A travelling gantry is stopped at each end by shock absorbers. Design what holds one of them on the beam.

- Beam: flat top, the height datum, with an 8 mm slot along the travel that takes M8 slot nuts. The stop's position must be adjustable.
- Absorber: M25 × 1.5 thread over its full 110 mm length, with a lock nut. Its nose stands 20 mm ahead of the holder.
- The gantry's striker covers heights from 19 to 73 mm. The gantry's underside passes at 73 mm.
- Behind the absorber's mounting face, 110 mm of beam is free.
- Load: 2.6 kN along the absorber, if the gantry arrives at 1 m/s; about 0.4 kN in normal use.
- Eight a year.

A piece of standard 100 × 65 × 10 steel angle already has the shape: a foot for the beam and an upright for the absorber. Sawn 40 mm wide, drilled, tapped and zinc-plated, it needs no welding. It ends 8 mm below the passing gantry.

The absorber's thread sits 34 mm up, low in the striker's range to keep the lever short. The body then clears the M8 screw heads under it by 3.5 mm, so the screws go in first.

Two 9 mm holes, 35 and 75 mm along the foot, follow the slot. The weakest section is the foot at the first hole: 2,640 N × 29 mm = 77 N m over 517 mm³, or 148 MPa against a yield of 235.

Along the slot only friction holds. At a coefficient of 0.2 each screw must clamp with 6.6 kN, and that is to be tested on the profile.

The model, in build123d:

```python
"""Stop bracket. Its foot lies on y = 0, and the shock absorber points to -x"""

from build123d import *

X, Y, Z = Vector(1, 0, 0), Vector(0, 1, 0), Vector(0, 0, 1)
CLEAR = {4: 4.5, 5: 5.5, 6: 6.6, 8: 9, 10: 11, 12: 13.5}  # ISO 273 medium
DAMPER_D = 25
DAMPER_Z = 34
STOP_ANGLE = (100, 65, 10)
STOP_W = 40
STOP_SCREWS = (35, 75)


def facing(point, z=Z, x=None):
    """A place at the point, with its own z along z."""
    return Location(Plane(origin=point, z_dir=z, x_dir=x))


foot, leg, wall = STOP_ANGLE
with BuildPart() as bracket:
    with BuildSketch():
        Rectangle(foot, wall, align=Align.MIN)
        Rectangle(wall, leg, align=Align.MIN)
    extrude(amount=STOP_W / 2, both=True)
    with Locations(facing((0, DAMPER_Z, 0), -X)):
        Hole(DAMPER_D / 2, wall)
    with Locations(*[facing((x, wall, 0), Y) for x in STOP_SCREWS]):
        Hole(CLEAR[8] / 2, wall)

result = bracket.part
```
